Halfway up a robot's torso, its thin formed front skin needs a stiff tie to the frame, which must also line up the rear skin. Taking the front face of an upright frame plate as datum, the plate has two 4.5 mm holes, 76 mm to each side of the middle; the seam between the skins lies 26 behind, where the front skin is about 185 wide inside, and from there it bows forward to about 69 ahead of the plate, leaning back by 3.5° and narrowing upward. Behind the seam the rear skin's flanks draw in at 34°, and the plate ends 83 mm to each side of the middle. Formed skins differ by a millimetre or so from one to the next, a passer-by may knock the torso with 50 N, and 100 robots are built a year.

The inside of a leaning, tapering skin has no flat to screw to, so I print a level rib that follows it. PA12 needs no tool and bonds with a gap-filling adhesive.

The hoop is 12 mm high, which gives a broad band to glue, and about 6 mm thick. Its outside is set 1.5 mm inside the skin for the glue line. It is first screwed to the plate and then bonded as the skin slides on, so the frame sets its place and the adhesive takes up the skin's scatter. A glue line of 0.1 mm can't: a skin that comes out 1 mm tight fouls such a rib by 0.9 mm. At 1.5 mm a tight skin leaves 0.5 mm and a wide one 2.5 mm, so the adhesive is one that fills 2.5 mm. Only the last 10 mm before the seam stand at 0.1 mm; there the skin's open edges lie against the hoop and so stay level with the rear skin. A tight skin is spread by hand over the step there and springs to the hoop; a wide one is held by a clamp at each end until the adhesive has set.

At each side the rib thickens into a block, 14 mm deep in front of the plate, with a heat-set M4 insert for a screw from behind.

The two ends run on about 10 mm behind the seam. There they form tongues that the rear skin slips over, and this is meant to keep both edges flush without a screw at the seam. A rear skin formed to its fitted width does so only when it comes out tight: one that is 1 mm wide stands 1.1 mm off the tongues, and nothing draws it in. So I ask the rear skin's designer to form it 1 mm narrower to each side at the seam; once it is, the widest lies 0.1 mm off the tongues, and the tightest is sprung out by 1.9 mm. The tongues are drawn for the fitted width.

The part in CadQuery (millimetres); the rear skin in it has its fitted width, not the narrower one to which it is to be formed:

```python
"""Torso hoop. A rib that is screwed to the board plate and bonded there into the torso shell; its ends reach on into the back.
The front is -y and z is the height above the floor: the plate's front face lies at y = -12, and the two screws at z = 600."""

import math
import cadquery as cq

WALL, BACK_WALL = 3, 2.5  # formed fronts and backs
PAST = 14  # the formed bodies run this far past their trimmed rims
FLANK_DRAFT = 4
BACK_DRAFT = 34
TORSO_Z, TORSO_LEAN = 365, 3.5
TORSO_ROWS = [(-PAST, 129, 47, 134, 28), (210, 100, 56, 102, 24), (445, 58, 45, 51, 13)]  # z, half width, depth of the flank, depth, corner radius
TORSO_BACK_Y = 52.5
LAP = 10  # the torso's back seats on tongues that reach this far behind the seam
HOOP_Z = 600
HOOP_X = 76
BOND = 0.1
GLUE_GAP = 1.5  # between rib and skin, so that the adhesive takes up the skin's scatter
LAND = 10  # this far before the seam the hoop stays close to the skin and keeps its edges level
SHEET = 2
SPINE_FRONT = -10
SIDES = (1, -1)
TORSO = cq.Location(cq.Vector(0, 0, TORSO_Z), cq.Vector(1, 0, 0), -TORSO_LEAN)


def tan(degrees):
    return math.tan(math.radians(degrees))


def symmetric(half):
    """A closed outline from its right half."""
    return half + [(-x, y) for x, y in half[::-1] if x]


def curve(points):
    return cq.Edge.makeSpline(points, parameters=list(range(len(points))))


def bow(z, half, flank, depth, corner, count=32):
    """Points of a section with two flanks and a bowed front."""
    shoulder, rear = half - flank * tan(FLANK_DRAFT), half + PAST * tan(FLANK_DRAFT)
    outline = (
        cq.Workplane("XY", origin=(0, 0, z))
        .moveTo(-rear, PAST)
        .lineTo(-shoulder, -flank)
        .threePointArc((0, -depth), (shoulder, -flank))
        .lineTo(rear, PAST)
        .close()
        .val()
    )
    section = cq.Face.makeFromWires(outline)
    section = section.fillet2D(corner, [v for v in section.Vertices() if v.Center().y < 0])
    line = cq.Wire.assembleEdges([e for e in section.Edges() if e.Center().y < 0])
    points = [line.positionAt(k / count) for k in range(count + 1)]
    return points if points[0].x < 0 else points[::-1]


def lofted(sections, inset):
    """A solid through level sections, closed behind the rim."""
    wires = []
    for k, points in enumerate(sections):
        below, above = sections[max(k - 1, 0)], sections[min(k + 1, len(sections) - 1)]
        moved = []
        for i, point in enumerate(points):
            along = points[min(i + 1, len(points) - 1)] - points[max(i - 1, 0)]
            normal = along.cross(above[i] - below[i]).normalized()
            level = cq.Vector(normal.x, normal.y * (0 < i < len(points) - 1), 0)
            moved.append(point - level * (inset / level.dot(normal)))
        wires.append(cq.Wire.assembleEdges([curve(moved), cq.Edge.makeLine(moved[-1], moved[0])]))
    return cq.Solid.makeLoft(wires)


def torso_loft(inset):
    return lofted([bow(*row) for row in TORSO_ROWS], inset)


def torso_back_body(inset):
    """The back's slanted flanks and flat rear."""
    lean = math.radians(TORSO_LEAN)
    wires = []
    for z, half, *_ in TORSO_ROWS:
        depth = (TORSO_BACK_Y - inset - z * math.sin(lean)) / math.cos(lean)
        outline = symmetric([(half - 1.21 * inset - y * tan(BACK_DRAFT), y) for y in (-PAST, depth)])
        wires.append(cq.Wire.makePolygon([cq.Vector(x, y, z) for x, y in outline], close=True))
    return cq.Solid.makeLoft(wires)


def torso_room(inset):
    """The room inside the closed torso, as far as its tongues reach behind the seam."""
    behind = cq.Workplane("XY").box(400, 2 * PAST, 1000, centered=(True, False, True))
    return (
        cq.Workplane(obj=torso_loft(inset))
        .cut(behind.cut(torso_back_body(BACK_WALL + BOND)))
        .cut(behind.translate((0, LAP, 0)))
    )


face, end = SPINE_FRONT - SHEET, HOOP_X + 8
hoop = (
    cq.Workplane("XY", origin=(0, face - 100, HOOP_Z))
    .box(240, 100, 12, centered=(True, False, True))
    .cut(torso_loft(WALL + GLUE_GAP + 6).moved(TORSO))
)
for side in SIDES:
    lug = (
        cq.Workplane("XY", origin=(0, 0, HOOP_Z))
        .polyline([(side * x, y) for x, y in ((HOOP_X - 6, face - 14), (120, face - 14), (120, 40), (end, 40), (end, face), (HOOP_X - 6, face))])
        .close()
        .extrude(6, both=True)
    )
    # the room for an M4 heat-set insert
    insert_hole = cq.Workplane("XZ", origin=(side * HOOP_X, face, HOOP_Z)).circle(2.5).extrude(8)
    hoop = hoop.union(lug).cut(insert_hole)
hoop = hoop.intersect(cq.Workplane(obj=torso_room(WALL + BOND).val().moved(TORSO)))

# the room for the adhesive
adhesive = (
    cq.Workplane("XY", origin=(0, -LAND - 150, HOOP_Z - TORSO_Z))
    .box(240, 150, 60, centered=(True, False, True))
    .cut(torso_loft(WALL + GLUE_GAP))
)
hoop = hoop.cut(cq.Workplane(obj=adhesive.val().moved(TORSO)))

result = hoop
```
